A setting switch on a pump's drive sits behind a window in the cast housing, and most customers never use it. We want a cover that keeps dust out, comes off without tools and cannot be lost to vibration. The window is 13 wide and 5.5 high with 1.5 corner radii, through a wall about 2.6 thick, its centre 20.5 above the housing's lower edge. Round it is a flat recess, 15 wide and about 2 deep, running from that lower edge up to 24. Under the window, at the lower edge, a notch 9 wide and 3 high is cut behind the recess for a fingernail. The drive's circuit board lies behind the window, its edge 4 in from the recess's floor. The housing can reach about 55 C. The cover should lie within the recess. Annual quantity 2,000.

Coming off by hand yet staying put calls for something that stretches, so it is one TPE moulding with no separate fastener.

The face is 14.6 x 23.6 and 1.5 thick. It fills the recess with 0.2 mm of play all round and stays below the housing's surface. It reaches down over the nail notch, so a finger can peel it from there.

A hollow plug on the back enters the window. It is 0.4 mm larger than the opening each way and grips it. Beyond the wall, 2.9 mm in, its two ends swell to 14.2 and catch behind the 13 mm window by 0.6 each. The tip slopes, which leads it in, and ends 3.6 mm in, 0.4 short of the board.

The plug is cored to walls of about 1.2 mm, so that it can fold as the barbs pass and cools evenly with the face. Its sides are drafted for the mould.

The model, in OpenSCAD:

```openscad
// Switch cover. The origin is the window's centre, on the recess's floor; Y points up and Z out of the housing.
// DRIVE_Z (the housing's lower edge), COVER_TOP and SWITCH_Z are heights above the underside of the pump's feet.

$fn = 96;

DRIVE_Z = 6;
COVER_W = 15;
COVER_TOP = 30;
COVER_T = 1.5;
COVER_CORNER = 1.5;
// the window behind the cover
SWITCH_Z = 26.5;
SWITCH_W = 13;
SWITCH_H = 5.5;
BARB_AT = 2.9;
BARB_L = 0.7;
POCKET_TAPER = 2;
eps = 0.01;

// Rounded rectangle w x h, rising from z = 0 and drawn in by taper degrees on all sides
module tapered_block(w, h, r, height, taper) {
    hull()
        for (x = [-1, 1], y = [-1, 1])
            translate([x * (w / 2 - r), y * (h / 2 - r), 0])
                cylinder(h = height, r1 = r, r2 = r - height * tan(taper));
}

module pocket() {
    flare = eps * tan(POCKET_TAPER);  // carries the draft on through the open end
    translate([0, 0, -BARB_AT - BARB_L - eps])
        tapered_block(SWITCH_W - 2 + 2 * flare, SWITCH_H - 2 + 2 * flare, 0.8 + flare,
                      BARB_AT + BARB_L + eps, POCKET_TAPER);
}

module cover() {
    difference() {
        union() {
            translate([0, (COVER_TOP + DRIVE_Z) / 2 - SWITCH_Z, 0])
                tapered_block(COVER_W - 0.4, COVER_TOP - DRIVE_Z - 0.4, COVER_CORNER, COVER_T, 2);

            // grips in the window
            mirror([0, 0, 1])
                tapered_block(SWITCH_W + 0.4, SWITCH_H + 0.4, COVER_CORNER + 0.2, BARB_AT, 1);

            // its ends catch behind the wall
            translate([0, 0, -BARB_AT])
                mirror([0, 0, 1])
                    tapered_block(SWITCH_W + 1.2, SWITCH_H + 0.3, COVER_CORNER + 0.2, BARB_L, 40);
        }
        pocket();
    }
}

cover();
```
